- Anchors one end of a soft arm's spine in a plastic hub and passes vacuum on; eight a year.
- Datum: hub face z = 0, spine upwards.
- Spine: a 3.5 mm glass-fibre rod inside a 6 × 4 mm polyurethane hose. Air flows in the gap between them.
- The rod pushes towards the hub with up to 1170 N, and must not tilt when the arm bends.
- Hub: M10 × 1 thread 11.5 mm deep, with a recess 12.4 mm wide and 0.8 mm deep for a 10 × 1 O-ring. The vacuum continues from the bottom of this hole.
- Neighbours: three muscle ends with 11 mm hexagons, centred 16 mm from the axis. Foam and guides fill the spine from z = 10 upwards.
- A spanner must reach it.

Rod and air both arrive on the axis, and only the air may go through. The rod is glued into a 3.6 mm seat 8 mm deep and bears on its floor. That floor is 2 mm thick, so 1170 N shears it at 1170 / (π × 3.6 × 2) = 52 MPa, which 6061 carries easily.

The hose is glued into a 6.1 mm mouth, 7.5 mm deep. Below its end a small chamber collects the air, and three 1.4 mm holes lead from there past the rod's seat to the tip of the shank.

The part is turned from 14 mm hexagon bar. A 3 mm collar of the hexagon stays for the spanner, spreads the thrust on the plastic and covers the O-ring. Its corners reach 8.1 mm from the axis, clear of the muscle ends. The neck above is 9 mm across and stops at z = 10. A relief under the collar lets it seat flat.

CAD program (FreeCAD, mm):

```python
"""Spine socket. The rod is glued into the deep seat and bears on its floor; the hose is glued into the mouth."""

import math

import FreeCAD as App
import Part
from FreeCAD import Vector

ROD_D = 3.5  # of the spine, which bears all three muscles at full pressure
EDGE = 0.5
PORTS = (0, 120, 240)
SPINE_PORT_D = 10
COLLAR_H = 3
RELIEF_W = 1.5
SPINE_HOSE_D = 6
SOCKET_FLATS, SOCKET_D, SOCKET_H, SOCKET_SHANK, SOCKET_RELIEF_D = 14, 9, 10, 10, 8.6
ROD_SEAT, GLUE_GAP = 8, 0.1
PLENUM_D, PLENUM_H, BYPASS_D, BYPASS_R, BYPASS_DEPTH = 5.5, 2.5, 1.4, 3, 11  # three holes take the vacuum past the rod's seat


def polar(r, azimuth):
    return r * math.cos(math.radians(azimuth)), r * math.sin(math.radians(azimuth))


def drill(shape, places, *sizes, tip=False):
    """The shape with a hole down each place's z, of sizes (diameter, depth) from the widest on; with tip, the last ends in the drill's point."""
    outline, top = [(0, 0)], 0
    for d, depth in sizes:
        outline += [(d / 2, -top), (d / 2, -depth)]
        top = depth
    hole = turned(outline + [(0, -top - 0.3 * d * tip)])
    return shape.cut([hole.transformed(place.toMatrix()) for place in places])


FLIP = App.Rotation(Vector(1, 0, 0), 180)


def above(r, azimuth, z):
    return App.Placement(Vector(*polar(r, azimuth), z), App.Rotation())


def below(r, azimuth, z):
    return App.Placement(Vector(*polar(r, azimuth), -z), FLIP)


def turned(outline):
    """The outline of radii and heights, revolved about z."""
    points = [Vector(r, 0, z) for r, z in outline]
    profile = Part.Face(Part.makePolygon(points + points[:1]))
    return profile.revolve(Vector(0, 0, 0), Vector(0, 0, 1), 360)


SOCKET_NECK = [(SOCKET_D / 2, COLLAR_H), (SOCKET_D / 2, SOCKET_H - EDGE), (SOCKET_D / 2 - EDGE, SOCKET_H)]
SOCKET_BORES = (SPINE_HOSE_D + GLUE_GAP, SOCKET_H - PLENUM_H), (PLENUM_D, SOCKET_H), (ROD_D + GLUE_GAP, SOCKET_H + ROD_SEAT)


def shank(d, relief_d, length):
    """A thread with a chamfer at its tip and a relief under the collar."""
    return [(relief_d / 2, -length), (d / 2, (d - relief_d) / 2 - length), (d / 2, -RELIEF_W), (relief_d / 2, -RELIEF_W), (relief_d / 2, 0)]


SPINE_SHANK = shank(SPINE_PORT_D, SOCKET_RELIEF_D, SOCKET_SHANK)


def collar(flats):
    """What is left of the hexagon bar, for a spanner."""
    corner_r = flats / 2 / math.cos(math.radians(30))
    corners = [Vector(*polar(corner_r, a), 0) for a in range(0, 360, 60)]
    bar = Part.Face(Part.makePolygon(corners + corners[:1]))
    return bar.extrude(Vector(0, 0, COLLAR_H))


socket = turned([(0, -SOCKET_SHANK), *SPINE_SHANK, (0, 0)])
socket = socket.fuse(collar(SOCKET_FLATS))
socket = socket.fuse(turned([(0, COLLAR_H), *SOCKET_NECK, (0, SOCKET_H)])).removeSplitter()
socket = drill(socket, [above(0, 0, SOCKET_H)], *SOCKET_BORES)
socket = drill(socket, [below(BYPASS_R, a, SOCKET_SHANK) for a in PORTS], (BYPASS_D, BYPASS_DEPTH), tip=True)

result = socket.removeSplitter()
Part.show(result)
```
